A trailing arm with a small measuring wheel swings behind a robot, and this part is the arm's hub. It turns on a fixed 8 mm pin between two cheeks whose inner faces are 64 mm apart, on two flanged plain bushes, 8 x 10 and 10 mm long with a 1 mm flange. From the inboard cheek, the arm, an 8 mm plate, lies at 51 to 59 mm; it has a 16 mm H7 bore and three 4.5 mm holes on a 26 mm circle, at 80, 200 and 320 degrees from the aft horizontal. A torsion spring of 19.8 mm inside diameter surrounds the hub from 1 to 42.5 mm. The wheel presses on the ground with 10 N, 60 mm to the inboard side of the arm's middle plane, so it tries to tilt the arm. Dust and splashes reach it. Five a year.

Because the wheel runs well to one side of the arm, the hub must resist tilt as well as turn freely. I spread the bushes to the two ends of a 61.4 mm sleeve. With their flanges it fills 63.4 of the 64 mm, which leaves 0.3 mm of play a side.

It is turned from aluminium 6061-T6 bar. The 10 mm bore is reamed right through in one pass, so both bushes share an axis.

A 34 mm flange, 8 mm thick, backs the arm and takes the tilt over a wide face. It has three M4 threads right through. A spigot of 15.96 mm centres the arm's bore and carries on to the outer bush.

Inboard of the flange the sleeve is 18 mm across, so the spring has 0.9 mm of room all round and can't wander off the axis. The flange begins at 43 mm, just clear of the last coil. Anodising protects the outside.

The part in build123d (millimetres):

```python
"""Pivot sleeve. z runs outboard along the pin, with the inboard cheek's inner face at z = 5; x points aft and y up."""

import math
from build123d import *

SLIP = 0.04  # off a shaft that slides into a reamed or bored hole


def polar(r, degrees, about=(0, 0)):
    return about[0] + r * math.cos(math.radians(degrees)), about[1] + r * math.sin(math.radians(degrees))


ARM_Z = 56
ARM_BOSS_R = 17
FORK_IN = 5
FORK_OUT = 69
BUSH_D = 10
BUSH_PLAY = 0.3
SLEEVE_D, SLEEVE_ARBOR, SLEEVE_FLANGE_T = 16, 18, 8
SLEEVE_SCREWS = [polar(13, 80 + 120 * k) for k in range(3)]
LEAD_IN = 0.3
DOWN = (Align.CENTER, Align.CENTER, Align.MAX)


def bore(d, depth):
    Cylinder(d / 2, depth, align=DOWN, mode=Mode.SUBTRACT)


def bore_line(d, low, high):
    """A through bore with a lead-in at each end, from its low end to its high end."""
    return [(d / 2 + LEAD_IN, low), (d / 2, low + LEAD_IN), (d / 2, high - LEAD_IN), (d / 2 + LEAD_IN, high)]


def half_section(points):
    """The section of a turned piece, as (radius, z)."""
    with BuildSketch(Plane.XZ) as section:
        with BuildLine():
            Polyline(*points, close=True)
        make_face()
    return section.sketch


SLEEVE_FROM, SLEEVE_TO = FORK_IN + BUSH_PLAY + 1, FORK_OUT - BUSH_PLAY - 1
SLEEVE_SPIGOT, SLEEVE_BACK = (SLEEVE_D - SLIP) / 2, ARM_Z - SLEEVE_FLANGE_T
SLEEVE_LINE = [(SLEEVE_SPIGOT - 0.5, SLEEVE_TO), (SLEEVE_SPIGOT, SLEEVE_TO - 0.5), (SLEEVE_SPIGOT, ARM_Z), (ARM_BOSS_R - 0.3, ARM_Z), (ARM_BOSS_R, ARM_Z - 0.3),
               (ARM_BOSS_R, SLEEVE_BACK + 0.3), (ARM_BOSS_R - 0.3, SLEEVE_BACK), (SLEEVE_ARBOR / 2, SLEEVE_BACK), (SLEEVE_ARBOR / 2, SLEEVE_FROM + 0.5), (SLEEVE_ARBOR / 2 - 0.5, SLEEVE_FROM)]

with BuildPart() as sleeve:
    revolve(half_section([*bore_line(BUSH_D, SLEEVE_FROM, SLEEVE_TO), *SLEEVE_LINE]), Axis.Z)
    with Locations(*[(x, y, ARM_Z) for x, y in SLEEVE_SCREWS]):
        bore(4, SLEEVE_FLANGE_T)

result = sleeve.part
```
